Lower body cover of a driverless vehicle, lowered over the finished chassis. Origin: floor, vehicle centre; rear is +x, left is −y. Millimetres.

1. Outside 1400 × 1010, corners cut 100 × 45°, from 50 to 287 high.
2. It rests on a chassis plate at 285. The lift needs the middle open, inside a collar of 1208 × 818.
3. M6 posts for the upper cover: (±425, ±388), (±583, ±240).
4. Scanners, 80 square, rise at (−612, 416) and (612, −416), turned 45°.
5. Openings centred 173 high: each side 342 × 192, plus a hinge notch 17 × 150 at its left; each end 308 × 192.
6. Bumper screws M5, 62.5 high: sides at 0, ±250, ±500; ends at ±100, ±300. One bumper cable of Ø4 a wall, 573 (sides) or 373 (ends) right of middle. Chassis bars back this line, 3 behind the sheet, with shims between at each screw.
7. M8 earth screw, rear left corner, 83 high.
8. 60 a year.

One folded sheet can be both the seat and the skin. The top is a flat ledge that lies on the chassis plate, and eight walls fold down from it. In 2 mm DC01 the blank is about 1870 × 1480, so it comes from one 2000 × 1500 sheet. The walls are 237 deep and meet at the corners, which calls for segmented folding tools. The seams have a 0.3 gap, and are welded and dressed.

The ledge's opening stays 5 mm inside the collar, with eight 30 mm tabs left standing for the posts. Their holes are 9 for an M6 stud, because a welded shell won't match the chassis exactly. The bumper holes are 6.6 for M5 for the same reason.

Below the side and end openings only 27 mm of sheet remains. That strip is soft, and relies on the chassis bars behind it when a bumper is pushed.

The model, in build123d:

```python
"""Lower shell. One tray: the ledge with eight walls folded down."""

import math
from build123d import *

LENGTH, WIDTH, CORNER = 1400, 1010, 100
FOOT_Z = 50
LEDGE_Z = 287
SHEET, BEND_R = 2, 2
SEAM, RELIEF = 0.3, 1.2  # corner seams, welded and dressed
NECK_X, NECK_Y, NECK_CORNER, NECK_SCANNER_CORNER = 604, 409, 50, 80
RING_INSET, TAB_W, LEDGE_HOLE_D = 5, 30, 9  # the ledge's opening, its tabs and their holes
SHELL_POSTS = [(sx * x, sy * y) for x, y in ((425, 388), (583, 240)) for sx in (-1, 1) for sy in (-1, 1)]
HATCH_Z, HATCH_H = 173, 192  # middle and height of the side and end openings
WHEEL_DOOR_W, TONGUE_W, TONGUE_H = 342, 17, 150
EARTH_Z = 83
HATCH_W = 308
SIDE_BUMPER_L = 1190
END_BUMPER_L = 790
BUMPER_H = 25
BUMPER_LEAD = 22
LEAD_HOLE_D = 8
SIDE_RAIL_SCREWS, END_RAIL_SCREWS = (-500, -250, 0, 250, 500), (-300, -100, 100, 300)
SCANNER_X = 612
SCANNER_Y = 416
SCANNER_WELL = (124, 102)
SCANNER_BOX = 80
TOP_Z = LEDGE_Z - SHEET  # the upper face of the top plate carries the ledge
CLEAR = {3: 3.4, 4: 4.5, 5: 5.5, 6: 6.6, 8: 9, 10: 11, 12: 13.5}  # ISO 273 medium
CUT = Mode.SUBTRACT


def octagon(x, y, corner, scanner_corner=None, inset=0):
    """A plan with cut corners, anticlockwise from the left side; the scanner corners may be cut further."""
    a, b = (c - inset * (2 - math.sqrt(2)) for c in (corner, scanner_corner or corner))
    x, y = x - inset, y - inset
    half = [(-x + a, -y), (x - b, -y), (x, -y + b), (x, y - a)]
    return half + [(-u, -v) for u, v in half]


def body_plan(inset=0):
    return octagon(LENGTH / 2, WIDTH / 2, CORNER, inset=inset)


def wall_planes():
    """The eight outer faces, x to the right as seen from outside, y up from the floor; and their widths."""
    plan = [Vector(p) for p in body_plan()]
    pairs = list(zip(plan, plan[1:] + plan[:1]))
    return [Plane((a + b) / 2, x_dir=b - a, z_dir=(b - a).cross(Vector(0, 0, 1))) for a, b in pairs], [(b - a).length for a, b in pairs]


WALLS, WALL_WIDTHS = wall_planes()
LEFT, REAR_LEFT, REAR, REAR_RIGHT, RIGHT, FRONT_RIGHT, FRONT, FRONT_LEFT = WALLS
SIDES = (LEFT, RIGHT)
ENDS = (FRONT, REAR)
BUMPER_Z = FOOT_Z + BUMPER_H / 2
BUMPERS = [(w, SIDE_BUMPER_L, SIDE_RAIL_SCREWS) for w in SIDES] + [(w, END_BUMPER_L, END_RAIL_SCREWS) for w in ENDS]
SCANNERS = [(-SCANNER_X, SCANNER_Y, 225), (SCANNER_X, -SCANNER_Y, 45)]  # their +y points inward


def pad(points, depth, plane=Plane.XY, radius=0, mode=Mode.ADD):
    """A polygon, extruded along the plane's normal."""
    with BuildSketch(plane) as sketch:
        Polygon(*points, align=None)
        if radius:
            fillet(sketch.vertices(), radius)
    extrude(sketch.sketch, amount=depth, dir=plane.z_dir, mode=mode)


def slab(size, radius, depth, at=((0, 0),), plane=Plane.XY, mode=Mode.ADD):
    """Rounded rectangles, extruded."""
    with BuildSketch(plane) as sketch:
        with Locations(*at):
            RectangleRounded(*size, radius) if radius else Rectangle(*size)
    extrude(sketch.sketch, amount=depth, dir=plane.z_dir, mode=mode)


def rod(d, start, end, at=((0, 0),), plane=Plane.XY, mode=Mode.ADD):
    """Cylinders between two heights above the plane."""
    with BuildSketch(plane.offset(start)) as sketch:
        with Locations(*at):
            Circle(d / 2)
    extrude(sketch.sketch, amount=end - start, dir=plane.z_dir, mode=mode)


def bore(d, start, end, at=((0, 0),), plane=Plane.XY):
    rod(d, start, end, at, plane, CUT)


def bend(edge, length, angle=90, t=SHEET, r=BEND_R):
    """A bend at the x axis of a plane on the sheet's outer face, running on along its y. Gives the plane of the next flat."""
    axis = Axis(edge.from_local_coords((0, 0, -t - r)), -edge.x_dir)
    with BuildSketch(Plane(edge.origin, x_dir=edge.x_dir, z_dir=edge.y_dir)) as sketch:
        Rectangle(length, t, align=(Align.CENTER, Align.MIN))
    revolve(sketch.sketch, axis, angle)
    return Plane(edge.location * Pos(0, 0, -t - r) * Rot(-angle, 0, 0) * Pos(0, 0, t + r))


def flange(edge, root, tip, reach, t=SHEET):
    """The flat after a bend, root wide where it starts and tip wide where it ends."""
    pad([(-root / 2, 0), (root / 2, 0), (tip / 2, reach), (-tip / 2, reach)], -t, edge)
    return Plane(edge.from_local_coords((0, reach, 0)), x_dir=edge.x_dir, z_dir=edge.z_dir)


def wall_width(k, inset):
    return WALL_WIDTHS[k] - 2 * inset * math.tan(math.radians(22.5))


def rim_plane(wall, inset, z):
    """On top of a shell, where the bend toward that wall starts."""
    return Plane(wall.from_local_coords((0, z, -inset)), x_dir=-wall.x_dir, z_dir=(0, 0, 1))


def ring_opening(z, hole):
    """The opening inside the neck, less the tabs for the shell posts."""
    with BuildSketch(Plane.XY.offset(z)) as sketch:
        Polygon(*octagon(NECK_X, NECK_Y, NECK_CORNER, NECK_SCANNER_CORNER, RING_INSET), align=None)
        for x, y in SHELL_POSTS:
            out = Vector(math.copysign(1, x), 0) if abs(x) > NECK_X - TAB_W else Vector(0, math.copysign(1, y))
            with Locations(Vector(x, y) + out * (TAB_W / 2 + 1)):
                RectangleRounded(*((2 * TAB_W, TAB_W) if out.X else (TAB_W, 2 * TAB_W)), 6, mode=CUT)
    extrude(sketch.sketch, amount=SHEET, dir=(0, 0, 1), mode=CUT)
    bore(hole, z, z + SHEET, SHELL_POSTS)


edge = BEND_R + SHEET
with BuildPart() as shell:
    pad(body_plan(edge), SHEET, Plane.XY.offset(TOP_Z))
    for k, wall in enumerate(WALLS):
        down = bend(rim_plane(wall, edge, LEDGE_Z), wall_width(k, edge) - 2 * RELIEF)
        flange(down, *[wall_width(k, SHEET) - SEAM] * 2, LEDGE_Z - edge - FOOT_Z)
    ring_opening(TOP_Z, LEDGE_HOLE_D)
    for x, y, turn in SCANNERS:
        slab(SCANNER_WELL, 10, SHEET, [(0, SCANNER_WELL[1] / 2 - SCANNER_BOX / 2 - 2)], Plane(Pos(x, y, TOP_Z) * Rot(0, 0, turn)), CUT)
    for wall in SIDES:
        slab((WHEEL_DOOR_W, HATCH_H), 2, -SHEET, [(0, HATCH_Z)], wall, CUT)
        slab((2 * TONGUE_W, TONGUE_H), 2, -SHEET, [(-WHEEL_DOOR_W / 2, HATCH_Z)], wall, CUT)
    for wall in ENDS:
        slab((HATCH_W, HATCH_H), 2, -SHEET, [(0, HATCH_Z)], wall, CUT)
    for wall, length, screws in BUMPERS:
        bore(CLEAR[6], 0, -SHEET, [(x, BUMPER_Z) for x in screws], wall)
        bore(LEAD_HOLE_D, 0, -SHEET, [(length / 2 - BUMPER_LEAD, BUMPER_Z)], wall)  # lead of the safety edge
    bore(CLEAR[8], 0, -SHEET, [(0, EARTH_Z)], REAR_LEFT)

result = shell.part
```
